An underwater arm's elbow turns on this pin, and 12 are wanted a year. It ties two plates whose inner faces are 108 mm apart; each has a 20 mm seat 7 mm deep, with an 11 mm hole behind it for an M10 screw that reaches 19 mm into the pin. Two cheeks swing on it in 20 mm lined bushes, which bear from 42 to 53.5 mm either side of the middle. The reaction is 26.7 kN, 29 kN at peak. With the elbow stretched, a 24 mm actuator rod crosses the pin at its middle, its axis 20.2 mm from the pin's, and must not touch it.

The rod rules out a plain pin: 12 + 10 mm of radii don't fit into 20.2. The middle is therefore waisted to 15 mm, which leaves 0.7 mm. The waist is 26 mm long, a little more than the rod's width, and 5 mm cones lead back to full size without a sharp step.

The waist is also the weakest section. Each side takes 13.35 kN, and bush and seat are 9.75 mm apart between centres, so the moment is 130 N m: 393 MPa at 15 mm, about 430 at peak. That needs strain-hardened 316 bar, which yields at 515 MPa.

The pin is 122 mm long and seats on both floors, so it also spaces the plates. Each end is tapped M10, 23 mm deep, for the 19 mm of screw. It is turned and waisted against the tailstock, then ground to 19.96 mm where the bushes run.

CAD program (CadQuery, mm):

```python
"""Elbow pin."""

import cadquery as cq

PITCH = {2.5: 0.45, 3: 0.5, 4: 0.7, 5: 0.8, 6: 1, 8: 1.25, 10: 1.5}
RUN = 0.04  # running clearance, taken off the shaft
EDGE = 0.5  # lead-in chamfers
LATTICE_GAP = 108
PIN_D = 20
PIN_SEAT = 7
PIN_WAIST = (15, 26)


def tapped(body, face, size, depth):
    """A thread to that depth, and its core hole three pitches deeper."""
    pitch = PITCH[size]
    body = body.faces(face).workplane(origin=(0, 0, 0)).hole(size, depth)
    core = round(size - pitch + 0.01, 1)
    return body.faces(face).workplane(origin=(0, 0, 0)).hole(core, depth + 3 * pitch)


PIN_END = LATTICE_GAP / 2 + PIN_SEAT

d, (waist, long) = PIN_D - RUN, PIN_WAIST

result = (
    cq.Workplane("XZ")
    .polyline([
        (0, -PIN_END),
        (d / 2, -PIN_END),
        (d / 2, -long / 2 - 5),
        (waist / 2, -long / 2),
        (waist / 2, long / 2),
        (d / 2, long / 2 + 5),
        (d / 2, PIN_END),
        (0, PIN_END),
    ])
    .close()
    .revolve(360, (0, 0, 0), (0, 1, 0))
    .faces("<Z or >Z")
    .edges()
    .chamfer(EDGE)
)

# tapped M10 at both ends
for end in (">Z", "<Z"):
    result = tapped(result, end, 10, 23)
```
